Two 8 mm frame plates of a bench ring roller stand on a common base and are joined at the bottom. Near the top they need a piece that holds them 50 mm apart, parallel, and with their shaft bores in line.

Each plate has a bored seat on its inner face, 14 mm in diameter and 3.5 mm deep. Behind the seat, and concentric with it, the front plate has a 10.5 mm hole for an M10 x 20 screw and the rear plate an 8.5 mm hole for an M8 x 20 screw. The rear plate is put on first and must stand by itself while the mechanism is loaded.

The nearest moving part stays 25 mm from this axis. The load is the screws' clamping force and the racking of a 240 N pull on the crank. 3,000 a year.

This is a turned part in free-cutting 11SMnPb30, since it is mostly drilling and tapping, and it is blackened.

The body is 19 mm in diameter and exactly 50 mm between shoulders. A 13.97 mm pilot, 3 mm long, enters each 14 mm seat with 0.03 mm of play and lines up the plates at this point. A round pilot doesn't stop a plate from turning about it, so both plates must stand on the base while their screws are tightened. The seats are 3.5 mm deep, so the shoulders seat and not the pilots. After its 0.5 mm chamfer each shoulder is a ring 2 mm wide.

Each end has its own blind thread, M10 in front and M8 behind, so the rear plate can be tightened before the front one exists. A long through-bolt would not allow that. A 20 mm screw through an 8 mm plate engages 20 - 8 + 3 = 15 mm of thread, pilot included. The drillings stop 19 mm inside each shoulder and leave 12 mm solid between them.

CAD program (CadQuery, mm):

```python
"""Spacer."""

import cadquery as cq


def core(d, pitch):
    """The tap drill."""
    return round(d - pitch, 1)


GAP = 50
FRAME_SCREW = 10
FRAME_PITCH = 1.5
REAR_SCREW = 8
REAR_PITCH = 1.25
TAPPED = 15
TAP_DRILLED = 19
SPACER_D = 19
PILOT_D = 14
PILOT_L = 3
PILOT_PLAY = 0.03
CHAMFER = 0.5


def turned(diameter, start, end):
    """A turned length with chamfered ends."""
    return (
        cq.Workplane("XY", origin=(0, 0, start))
        .circle(diameter / 2)
        .extrude(end - start)
        .edges("%CIRCLE")
        .chamfer(CHAMFER)
    )


spacer = turned(PILOT_D - PILOT_PLAY, -PILOT_L, GAP + PILOT_L).union(turned(SPACER_D, 0, GAP))

# Blind tapped holes for a front and a rear frame screw, through the pilots
for face, d, pitch in ((">Z", FRAME_SCREW, FRAME_PITCH), ("<Z", REAR_SCREW, REAR_PITCH)):
    spacer = (
        spacer.faces(face)
        .workplane(origin=(0, 0, 0))
        .cboreHole(core(d, pitch), d, PILOT_L + TAPPED, PILOT_L + TAP_DRILLED)
    )

result = spacer
```
